This small part keeps a drone motor's rotor from being pulled out of its bearings by the propeller. Measure downward from the lower bearing's bottom face.

- The bearing's inner ring is 6 to 8.2 mm across; a fixed shield starts at 8.3 mm, sunk by 0.3 mm.
- The 5.99 mm shaft ends 0.8 mm below that face and has an M3 thread, 8 mm deep. It slides in the bearings, and a 40 N/mm spring pushes it upward.
- An M3 x 8 button-head screw, head 5.7 by 1.65 mm, holds the part. Its tightening force must not load the bearing.
- The pull is 50 N of thrust plus 12 N of spring preload.
- It sits in a 13.4 mm bore, and all of it, with the screw, must stay within 6.5 mm.
- Fitted by hand, so it must not be possible to fit it wrongly.
- 10,000 a year.

The screw has to clamp against the shaft and not the bearing. So the part has a cup, 6.1 mm across and 0.8 mm deep, whose floor bottoms on the shaft's end while the rim meets the inner ring. The two depths needn't match exactly: the shaft slides to take up the difference, and 0.1 mm changes the spring's push on the bearing by only 4 N.

The same cup is cut in the other face. It takes the screw head, and it makes the part fit either way up. With a 1.5 mm floor between the cups the height is 3.1 mm, and the screw head ends about 4 mm below the bearing, well inside the bore.

The 8.5 mm outside has 0.15 mm chamfers, so its face ends at 8.2 mm and stays on the inner ring. The 62 N pull spreads over 24 mm² of rim, under 3 MPa. It is turned from stainless 303 bar, which cuts freely, with a 3.2 mm hole for the screw.

The model, in CadQuery:

```python
"""Retaining collar. z runs upward from its lower face; the bearing's bottom face is at z = 3.1."""

import cadquery as cq

RETAINER_D = 8.5
RETAINER_FLOOR = 1.5
RETAINER_CUP, RETAINER_CUP_DEPTH = 6.1, 0.8  # in both faces, so that it fits either way up
RETAINER_H = RETAINER_FLOOR + 2 * RETAINER_CUP_DEPTH
RETAINER_HOLE = 3.2
EDGE_BREAK = 0.15

collar = (
    cq.Workplane("XY")
    .circle(RETAINER_D / 2)
    .extrude(RETAINER_H)
    .faces("<Z or >Z")
    .edges()
    .chamfer(EDGE_BREAK)
    .faces(">Z")
    .workplane()
    .cboreHole(RETAINER_HOLE, RETAINER_CUP, RETAINER_CUP_DEPTH)
    .cut(cq.Workplane("XY").circle(RETAINER_CUP / 2).extrude(RETAINER_CUP_DEPTH))
)

result = collar
```
